- Turns a steered wheel unit of a driverless truck through ±95°, and passes the wheel load of 21 kN up to a slewing bearing.
- Datum: the wheel unit's top face and the steering axis.
- Below: a 60 mm bore, at least 4.5 mm deep, six M8 threads on a 112 mm circle, and, midway between two neighbouring threads, a 10 mm dowel 56 mm from the axis that stands 14 mm proud.
- Above, at 26 mm: the bearing. Its turning ring has a 90 mm bore and is 148 mm across; outside that is the fixed ring. Six M8 screws come down through the turning ring.
- Drive: a 20-tooth pinion at 150 mm, or a 36-tooth idler at 170 mm; module 2.5, 20°, about 23 mm wide.
- Torque: 300 N·m, 600 N·m at peak, at 60°/s.
- At some stations a 36 mm coupling turns in the middle.
- Greased, indoors. 400 a year.

Both centre distances call for 100 teeth. At peak the tooth force is 600 / 0.125 = 4,800 N on a 23 mm face, so I use 42CrMo4, turned and hobbed, with induction-hardened teeth.

The gear is also the flange between wheel unit and bearing. A 59.9 mm pilot below and an 89.9 mm spigot above centre the three on one axis. A raised face of 135 mm touches only the bearing's turning ring and holds the teeth 3 mm below the fixed one. The 40 mm bore leaves 2 mm round the coupling.

Six 9 mm holes take the screws. At 17 kN each and a friction of 0.12 they hold 6 × 17 × 0.12 × 56 = 685 N·m, above the peak. The dowel therefore only has to clock the gear. Its slot is 10.1 mm wide but 12 mm long toward the axis, so an error in the dowel's radius can't fight the pilot.

The model, in FreeCAD:

```python
"""Ring gear."""

import math
import FreeCAD as App
import Part
from FreeCAD import Vector

CLEAR = {3: 3.4, 4: 4.5, 5: 5.5, 6: 6.6, 8: 9, 10: 11, 12: 13.5, 16: 17.5, 20: 22}  # clearance hole for each screw
MODULE = 2.5
RING_TEETH = 100
BACKLASH = 0.2
ROOT_R = 1
GEAR_FACE = 23
GEAR_H = 26
SLEW_BORE = 90
SLEW_INNER_PCD = 112
DOWEL_D = 10
DOWEL_AT = Vector(0, -SLEW_INNER_PCD / 2, 0)
DOWEL_SLOT_W, DOWEL_SLOT_L, DOWEL_SLOT_DEPTH = DOWEL_D + 0.1, DOWEL_D + 2, 15  # radial, so that the dowel's distance from the pilot may stray
GEAR_PILOT = 60


def circle_of(count, diameter, start=0):
    """Points on a bolt circle."""
    return [Vector(diameter / 2 * math.cos(a), diameter / 2 * math.sin(a), 0) for a in (math.radians(start + 360 * k / count) for k in range(count))]


def holes(points, d, depth=60):
    """Cutters for round holes that reach depth to both sides of the XY plane."""
    return [Part.makeCylinder(d / 2, 2 * depth, p - Vector(0, 0, depth)) for p in points]


def lathe(corners):
    """Revolves a half section about z; its corners are (diameter, z) or (diameter, z, chamfer)."""
    points, spots = [], [Vector(c[0] / 2, 0, c[1]) for c in corners]
    for k, (corner, spot) in enumerate(zip(corners, spots)):
        neighbours = (spots[k - 1], spots[(k + 1) % len(spots)])
        points += [spot + (n - spot).normalize() * corner[2] for n in neighbours] if len(corner) > 2 else [spot]
    section = Part.Face(Part.makePolygon(points + points[:1]))
    return section.revolve(Vector(0, 0, 0), Vector(0, 0, 1), 360)


def teeth(count):
    """Involute teeth of 20 degrees, one of them on +x."""
    pitch = MODULE * count / 2
    base, root, tip = pitch * math.cos(math.radians(20)), pitch - 1.25 * MODULE, pitch + MODULE

    def involute(r):
        a = math.acos(base / r)
        return math.tan(a) - a

    def half(r):
        return (math.pi * MODULE / 2 - BACKLASH) / (2 * pitch) + involute(pitch) - involute(r)

    def flank(r):
        a = math.pi / count - half(r)
        return Vector(r * math.cos(a), r * math.sin(a), 0)

    # Upper half of a gap that lies on +x: flank, root fillet and floor
    low, middle, top = (flank(r) for r in (root, (root + tip) / 2, tip))
    circle = Part.Arc(low, middle, top).toShape().Curve
    centre, radius = circle.Center, circle.Radius
    x = low.x + ROOT_R
    y = centre.y - math.sqrt((radius + ROOT_R) ** 2 - (x - centre.x) ** 2)
    fillet = Vector(x, y, 0)
    to_flank = (centre - fillet).normalize()
    flank_end = fillet + to_flank * ROOT_R
    fillet_middle = fillet + (to_flank + Vector(-1, 0, 0)).normalize() * ROOT_R
    floor_end = Vector(low.x, y, 0)

    def at(p, side, k):
        turn = App.Rotation(Vector(0, 0, 1), 360 * (k + 0.5) / count)
        return turn.multVec(Vector(p.x, side * p.y, 0))

    edges = []
    for k in range(count):
        edges += [
            Part.Arc(*(at(p, -1, k) for p in (top, middle, flank_end))).toShape(),
            Part.Arc(*(at(p, -1, k) for p in (flank_end, fillet_middle, floor_end))).toShape(),
            Part.LineSegment(at(floor_end, -1, k), at(floor_end, 1, k)).toShape(),
            Part.Arc(*(at(p, 1, k) for p in (floor_end, fillet_middle, flank_end))).toShape(),
            Part.Arc(*(at(p, 1, k) for p in (flank_end, middle, top))).toShape(),
            Part.LineSegment(at(top, 1, k), at(top, -1, k + 1)).toShape(),
        ]
    return Part.Face(Part.Wire(edges))


def slot(length, width):
    """A slot along y, centred on the origin."""
    r, s = width / 2, (length - width) / 2
    return Part.Face(Part.Wire([
        Part.LineSegment(Vector(r, -s, 0), Vector(r, s, 0)).toShape(),
        Part.Arc(Vector(r, s, 0), Vector(0, s + r, 0), Vector(-r, s, 0)).toShape(),
        Part.LineSegment(Vector(-r, s, 0), Vector(-r, -s, 0)).toShape(),
        Part.Arc(Vector(-r, -s, 0), Vector(0, -s - r, 0), Vector(r, -s, 0)).toShape(),
    ]))


def ring_gear_blank():
    # The rim stands proud of the tooth tips, which the tooth outline trims
    rim, pilot, spigot = MODULE * (RING_TEETH + 4), GEAR_PILOT - 0.1, SLEW_BORE - 0.1
    return lathe([(40, -4, 0.5), (pilot, -4, 0.5), (pilot, 0), (rim, 0), (rim, GEAR_FACE), (135, GEAR_FACE), (135, GEAR_H), (spigot, GEAR_H), (spigot, GEAR_H + 5, 0.5), (40, GEAR_H + 5, 0.5)])


outline = teeth(RING_TEETH).translated(Vector(0, 0, -2 * GEAR_H))
gear = ring_gear_blank().common(outline.extrude(Vector(0, 0, 4 * GEAR_H)))
dowel_slot = slot(DOWEL_SLOT_L, DOWEL_SLOT_W).translated(DOWEL_AT).extrude(Vector(0, 0, DOWEL_SLOT_DEPTH))

result = gear.cut(holes(circle_of(6, SLEW_INNER_PCD), CLEAR[8]) + [dowel_slot])
Part.show(result)
```
